- Hinged cover over a racing drone's electronics; 3,000 a year. It takes crashes and opens by hand to 80 degrees, once the blades of the two front propellers are turned out of its way.
- Datum: craft centre, x toward the tail, z up, with the frame's deck at z = 13.
- Hinge: 3 mm sleeves at x = -43.6, z = 12, from y = ±12.4 to ±15.4.
- Catch: a stem of 10.5 x 6.2 mm at z = 26.3 passes the rear wall, near x = 54. A quarter turn sets it crosswise to lock.
- Below it, a plug flange 27 mm wide reaches z = 20.1.
- Four M3 screws on the board stack, at x = ±10, y = ±10, reach z = 37.
- The camera tilts 20 to 60 degrees about x = -33.4, z = 32.4. Its lens is 13 mm across and reaches out 10 mm.
- An antenna, 13 mm across, points up and aft, with the middle of its end face at x = 43, z = 43.
- Wire covers, 4.5 mm high, start 44.6 mm out on the diagonals at z = 11.
- A fin is screwed on from inside at x = -11.2 and -3.8.
- The tail holder's shelf lies under the rim, up to z = 17.3, and 18.3 aft of x = 43. On each side it has a key, 1.5 mm wide at x = 48.2, that reaches z = 20.5.
- At 80 degrees the chin stops on the heels of the front holder's two cheeks, at y = ±9.3 to ±11.5. Their flat faces lie 3 mm off the hinge's axis.

I mould the cover in polycarbonate, which takes knocks well, with a 1.3 mm wall. Flat facets follow what lies inside, and the folds between them stiffen the thin shell. Their inside corners are a weak point, for polycarbonate cracks from sharp notches. The model shows these corners without a radius, so a note on the mould's drawing has each rounded to between 0.65 and 0.8 mm, at least half the wall. Each is an outer edge of the mould's steel, where the toolmaker can easily round it.

The roof is at z = 40.6 in the middle and slopes down to the sides, where its inner face still clears the stack screws by about 0.7 mm. A flat strip along its middle seats the fin. A hump at the rear houses the antenna, which looks out through a window, and four pods reach out to meet the wire covers.

The lens has its own window. The roof behind it is bevelled inside, so that the cover swings past the lens. This leaves only 0.5 mm of wall at the window's rear edge, which is another weak point.

Pivot holes of 3.2 mm run on the sleeves, in thickened wall. In the rear wall, an 11 mm round hole opens downward into a 7.7 mm slot. The stem's 6.2 mm flats pass the slot; turned crosswise, its 10.5 mm width overlaps the wall by 1.4 mm on each side.

The pads that fill the chin's corners run out into its sloping walls near z = 18. Both their inner faces lean 1 degree into the cover as they rise, so that the mould's core draws out below. Leaning the other way, they would catch on it, with an undercut of up to 0.15 mm.

The model, in CadQuery:

```python
"""Canopy."""

import math
import cadquery as cq

DRAFT = 1
CORNERS = {"front left": 225, "rear left": 315, "rear right": 45, "front right": 135}
PAD_T = 2
BOTTOM_T, ARM_T, MIDDLE_T = 3, 6, 2
ARM_Z = PAD_T + BOTTOM_T
ARM_TOP = ARM_Z + ARM_T
DECK = ARM_TOP + MIDDLE_T
TAPPING_HOLE = 2.4
CHANNEL_FROM = 44.6
WALL = 1.3  # inside corners are drawn sharp; the mould's drawing rounds them to at least half of this
CHIN_Z, CHIN_STEP = 9, (-50.5, 10.8)
ROOF_Z, TAIL_X = 40.6, 54.2
FLANK = [(0, 15.2, CHIN_Z), (1, 15.2, CHIN_Z), (0, 14.3, 38.3)]
ROOF = [[(0, 0, ROOF_Z), (1, 0, ROOF_Z), (0, 1, ROOF_Z)], [(0, 4.5, ROOF_Z), (1, 4.5, ROOF_Z), (0, 14.3, 38.3)]]
EAVES = [(0, 14.3, 38.3), (1, 14.3, 38.3), (0, 18, 35.5)]
FRONT_RAMP = [(-12.5, 14.3, 38.3), (-33.3, 14.8, 24.6), (-16.3, 20.6, 29)]
REAR_RAMP = [(-x, y, z) for x, y, z in FRONT_RAMP]
LEDGE = [(0, 20.5, 29), (1, 20.5, 29), (0, 23.8, 27.2)]
REAR_STEP = [(25.8, 18, 35.5), (31.5, 14.3, 38.3), (35.5, 14.8, 23.8)]
REAR_WALL = [(TAIL_X, 0, 18), (TAIL_X, 1, 18), (53.9, 0, 36.4)]


def bulkhead(x, lean):
    """A hidden end of a lobe, leaning 2 mm toward +x or -x over its height."""
    return [(x, 0, CHIN_Z), (x, 1, CHIN_Z), (x + 2 * lean, 0, ROOF_Z)]


LOBES = {  # a point inside each lobe, and its facets
    "nose": ((-35, 0, 25), [
        FLANK,
        [(-33, 0, 44), (-21, 0, 44), (-21, 4, 44)],
        [(-33, 4, 44), (-21, 4, 44), (-32, 14.3, 39)],
        [(-33.3, 0, 44), (-33.3, 4, 44), (-48.3, 0, 27)],
        [(-36.5, 8.5, 40.4), (-31.8, 14.3, 39), (-39.7, 14.6, 30.2)],
        [(-48.3, 0, 27), (-48.3, 4, 27), (-55.5, 0, 10)],
        [(-55.5, 5, 10), (-50.2, 12, 9), (-45.5, 12, 25.1)],
        [(-50.3, 12, 8.5), (-48, 15.2, 9), (-43.2, 14.7, 26.5)],
        [(0, 13.7, 39.3), (1, 13.7, 39.3), (0, 14.3, 38.2)],
        [(-21, 0, 44), (-21, 4, 44), (-16.6, 0, ROOF_Z)],
        [(-19.5, 6.5, 42.7), (-23.3, 14.3, 39), (-16.6, 4.5, ROOF_Z)],
        bulkhead(-10, -1)]),
    "spine": ((0, 0, 25), [FLANK, *ROOF, [(0, 13.7, 38.4), (1, 13.7, 38.4), (0, 14.3, 37.6)], bulkhead(-32, 1), bulkhead(40, -1)]),
    "waist": ((5, 0, 25), [*ROOF, EAVES, [(0, 18, 35.5), (1, 18, 35.5), (0, 18.7, DECK)], FRONT_RAMP, REAR_STEP, bulkhead(-14, 1), bulkhead(39, -1)]),
    "shoulders": ((0, 0, 25), [
        *ROOF, EAVES, FRONT_RAMP, REAR_RAMP, REAR_STEP,
        [(0, 18, 35.5), (1, 18, 35.5), (0, 20.3, 33.3)],
        [(0, 20.3, 33.3), (1, 20.3, 33.3), (0, 21, DECK)],
        [(-33.3, 14.8, 24.6), (-27.6, 19, 22.3), (-35.5, 15, 16.5)],
        bulkhead(-38, 1), bulkhead(39, -1)]),
    "side bays": ((0, 0, 20), [*ROOF, LEDGE, FRONT_RAMP, REAR_RAMP, [(0, 23.8, 27.2), (1, 23.8, 27.2), (0, 24.3, DECK)], bulkhead(-20, 1), bulkhead(20, -1)]),
    "hump": ((38, 0, 35), [
        FLANK, REAR_WALL,
        [(21, 0, 41), (21, 3, 41), (36.8, 0, 53.4)],
        [(21, 4, 41), (39.7, 8.5, 50.2), (27, 12.5, 38.5)],
        [(27, 14.3, 38.3), (40, 14.3, 38.3), (39.7, 8.5, 50.2)],
        [(40, 14.3, 38.3), (40, 14.6, 28), (54, 6, 30.3)],
        [(36.8, 0, 53.4), (36.8, 3, 53.4), REAR_WALL[2]],
        bulkhead(15, 1)]),
    "tail": ((45, 0, 22), [FLANK, REAR_WALL, [(0, 14.6, 28), (1, 14.6, 28), (0, 6, 30.3)], bulkhead(28, 1)]),
    "haunches": ((36, 0, 18), [[(0, 14.6, 24), (1, 14.6, 24), (0, 16.3, 19.8)], [(0, 16.3, 19.8), (1, 16.3, 19.8), (0, 16.4, DECK)], [(0, 0, 25), (1, 0, 25), (0, 1, 25)], bulkhead(24, 1), bulkhead(47, -1)]),
    "skirt": ((47, 0, 20), [
        REAR_WALL,
        [(0, 14.7, 23.8), (1, 14.7, 23.8), (0, 16.5, 22.4)],
        [(0, 0, 25), (1, 0, 25), (0, 1, 25)],
        [(0, 16.5, 22.4), (1, 16.5, 22.4), (0, 16.7, 18)],
        [(38.7, 14.9, 17.4), (42.7, 16.7, 17.4), (42.9, 16.5, 22.4)],
        [(52, 16.7, 18), (52, 16.5, 22.4), (TAIL_X, 15.2, 18)],
        bulkhead(32, 1)]),
}
BUTTRESS = ((15, 21, 16), [  # one of four, between a side bay and a pod
    REAR_RAMP, LEDGE,
    [(8.6, 24.3, DECK), (14.2, 30, DECK), (14.2, 29.6, 21)],
    [(0, 30, DECK), (1, 30, DECK), (0, 29.7, 21)],
    [(0, 15, DECK), (1, 15, DECK), (0, 15.5, 28)],
    [(26.5, 0, DECK), (26.5, 1, DECK), (26, 0, 28)]])
POD_SIDE = [(33, 5, 23.4), (34.6, 7.8, DECK), (44, 6.4, DECK)]
POD = [  # one of four, along its arm: the hood, and the snout that meets the wire channel
    ((30, 0, 16), [
        POD_SIDE,
        [(27.5, 0, 25.8), (27.5, 1, 25.8), (33, 0, 23.4)],
        [(33, 0, 23.4), (33, 1, 23.4), (38, 0, 17.8)],
        [(20, 0, DECK), (20, 1, DECK), (20.5, 0, 28)]]),
    ((38, 0, 15), [
        POD_SIDE,
        [(38, 0, 17.8), (38, 1, 17.8), (44, 0, 15.7)],
        [(44, 0, 15.7), (44, 1, 15.7), (44.2, 0, DECK)],
        [(38.5, 5.6, 17.3), (44, 3, 15.7), (44.2, 6.4, DECK)],
        [(30, 0, DECK), (30, 1, DECK), (30.5, 0, 28)]])]
POD_MOUTH = [(3.9, DECK - 1), (3, 14.3)]
CHEEK_NOTCH = [(-42.3, CHIN_Z - 1), (-42.3, CHIN_Z), (-35.5, 16.5), (-33, 17.8), (-30.6, 17.2), (-30.3, CHIN_Z - 1)]
TAIL_RIM = [(31, DECK - 1), (33, 17.3), (41, 17.3), (43, 18.3), (60, 18.3), (60, DECK - 1)]
NOTCH_W = 38.6
LENS_WINDOW_X, LENS_WINDOW_L, LENS_WINDOW_W = -38.5, 17.6, 14.6
LENS_RELIEF = [  # the roof is bevelled inside behind the window, so that it swings clear of the lens at every tilt
    [(-29.6, 0, 43.5), (-29.6, 1, 43.5), (-27.5, 0, 42.7)], [(-29.6, 0, 43.5), (-29.6, 1, 43.5), (-32, 0, 43.5)], [(-29.6, 3.4, 43.5), (-32, 3.4, 43.5), (-29.6, 5, 42.2)],
    [(0, 5, CHIN_Z), (1, 5, CHIN_Z), (0, 4.9, ROOF_Z)], bulkhead(-34, 1), bulkhead(-24, -1)]
ANTENNA_WINDOW_X, ANTENNA_WINDOW_D = 45.3, 14
PIVOT = (-43.6, 12)
PIVOT_HOLE = 3.2
PIVOT_PAD = [[(-41, 0, CHIN_Z), (-41, 1, CHIN_Z), (-40.6, 0, ROOF_Z)], [(0, 12.9, CHIN_Z), (1, 12.9, CHIN_Z), (0, 12.5, ROOF_Z)]]  # thickens the wall at each pivot
CHIN_PAD = [[(-48.2, 0, CHIN_Z), (-48.2, 1, CHIN_Z), (-47.6, 0, ROOF_Z)], [(0, 9, CHIN_Z), (1, 9, CHIN_Z), (0, 8.4, ROOF_Z)]]  # fills each corner of the chin, its faces leaning into the cover as they rise, for the core's draft; open, it lies flat on a cheek's heel
KEY_X, KEY_W, KEY_TOP = 48.2, 1.5, 20.5  # the tail holder's key in the canopy's rim
FIN_SCREWS = (-11.2, -3.8)
PLUG_SIZE = (15.8, 15.8, 8.1)
PLUG_SINK = 1
EAR_W = 27
PLUG_Z = DECK - PLUG_SINK + PLUG_SIZE[2] / 2
PLUG_TOP = PLUG_Z + PLUG_SIZE[2] / 2
PLUG_PLAY = 0.3
CATCH_Z = 26.3
STEM_D = 10.5
KEYHOLE_W = 7.7
CATCH_PLAY = 0.5
ANTENNA_TILT = 45


def both_sides(half):
    """A closed section from its half on the +x side."""
    return [*half, *[(-x, y) for x, y in reversed(half)]]


def prism(points, width):
    """A side profile (x, z) drawn across the craft, centred on y."""
    return cq.Workplane("XZ").polyline(points).close().extrude(width / 2, both=True)


def lobe(inside, facets, wall, sides=(1, -1)):
    """A block trimmed by each facet, on the sides given; with a wall, the room inside it."""
    floor = CHIN_Z - bool(wall)
    block = cq.Workplane("XY", origin=(-80, -50, floor)).box(160, 100, 60, centered=False)
    for corners in facets:
        for side in sides:
            a, b, c = (cq.Vector(x, side * y, z) for x, y, z in corners)
            normal = (b - a).cross(c - a).normalized()
            normal = normal if normal.dot(a - cq.Vector(*inside)) > 0 else normal * -1
            if any(normal.dot(v.Center() - a) > 1e-6 - wall for v in block.vertices().vals()):
                plane = cq.Plane(origin=a - normal * wall, normal=normal)
                block = block.cut(cq.Workplane(plane).rect(400, 400).extrude(200))
    return block


def canopy_body(wall=0):
    body = cq.Workplane("XY")
    for inside, facets in LOBES.values():
        body = body.union(lobe(inside, facets, wall))
    pod = [lobe(inside, facets, wall) for inside, facets in POD]
    for angle in CORNERS.values():
        for part in pod:
            body = body.union(part.rotate((0, 0, 0), (0, 0, 1), angle))
    buttress = lobe(*BUTTRESS, wall, sides=(1,))
    for part in (buttress, buttress.mirror("YZ")):
        body = body.union(part).union(part.rotate((0, 0, 0), (0, 0, 1), 180))
    if wall:
        body = body.union(lobe((-30, 0, ROOF_Z), LENS_RELIEF, 0))
        for x, facets in ((PIVOT[0], PIVOT_PAD), (CHIN_STEP[0], CHIN_PAD)):
            pad = lobe((x, 15, PIVOT[1]), facets, 0, sides=(1,)).translate((0, 0, -1))
            body = body.cut(pad).cut(pad.mirror("XZ"))
    return body


def canopy_underside():
    """All that lies under the rim: the deck, the notches in the cheeks, the pods' mouths and the tail's openings."""
    floor = CHIN_Z - 2
    under = (
        prism([(-70, floor), (-70, CHIN_STEP[1]), (CHIN_STEP[0] - 0.3, CHIN_STEP[1]), (CHIN_STEP[0], CHIN_Z), (-41, CHIN_Z), (-38, DECK), (70, DECK), (70, floor)], 100)
        .union(prism(CHEEK_NOTCH, NOTCH_W))
        .union(prism(TAIL_RIM, NOTCH_W))
        .union(prism([(KEY_X - KEY_W / 2 - 0.6, DECK), (KEY_X - KEY_W / 2 - 0.4, KEY_TOP + 0.4), (KEY_X + KEY_W / 2 + 0.5, KEY_TOP + 0.4), (KEY_X + KEY_W / 2 + 0.7, DECK)], NOTCH_W))
    )
    mouth = cq.Workplane("YZ", origin=(CHANNEL_FROM - 2.4, 0, 0)).polyline(both_sides(POD_MOUTH)).close().extrude(4)
    for angle in CORNERS.values():
        under = under.union(mouth.rotate((0, 0, 0), (0, 0, 1), angle))
    opening, slot = EAR_W / 2 + PLUG_PLAY, KEYHOLE_W / 2
    tail = (
        cq.Workplane("YZ", origin=(TAIL_X - 3, 0, 0))
        .polyline(both_sides([(opening + 0.2, DECK), (opening, PLUG_TOP + CATCH_PLAY), (slot + 0.1, PLUG_TOP + CATCH_PLAY), (slot, CATCH_Z)]))
        .close()
        .extrude(5)
    )
    return under.union(tail)


def canopy_windows():
    """The openings for the lens and the antenna, and the holes for the fin's screws."""
    lens = (
        cq.Workplane("XY", origin=(LENS_WINDOW_X, 0, 22))
        .placeSketch(cq.Sketch().rect(LENS_WINDOW_L - 0.8, LENS_WINDOW_W - 0.4).vertices().fillet(5))
        .extrude(26, taper=-DRAFT)
    )
    antenna = (
        cq.Workplane("XY", origin=(ANTENNA_WINDOW_X, 0, 35))
        .slot2D(ANTENNA_WINDOW_D, ANTENNA_WINDOW_D * math.cos(math.radians(ANTENNA_TILT)), 90)
        .extrude(20, taper=-DRAFT)
    )
    screws = (
        cq.Workplane("XY", origin=(0, 0, ROOF_Z))
        .pushPoints([(x, 0) for x in FIN_SCREWS])
        .circle(TAPPING_HOLE / 2)
        .extrude(2 * WALL, both=True)
    )
    return lens.union(antenna).union(screws)


pivots = cq.Workplane("XZ").center(*PIVOT).circle(PIVOT_HOLE / 2).extrude(20, both=True)
keyhole = cq.Workplane("YZ", origin=(TAIL_X, 0, CATCH_Z)).circle((STEM_D + CATCH_PLAY) / 2).extrude(3, both=True)  # keyhole of the catch

result = (
    canopy_body()
    .cut(canopy_body(WALL))
    .cut(canopy_underside())
    .cut(canopy_windows())
    .cut(pivots)
    .cut(keyhole)
)
```
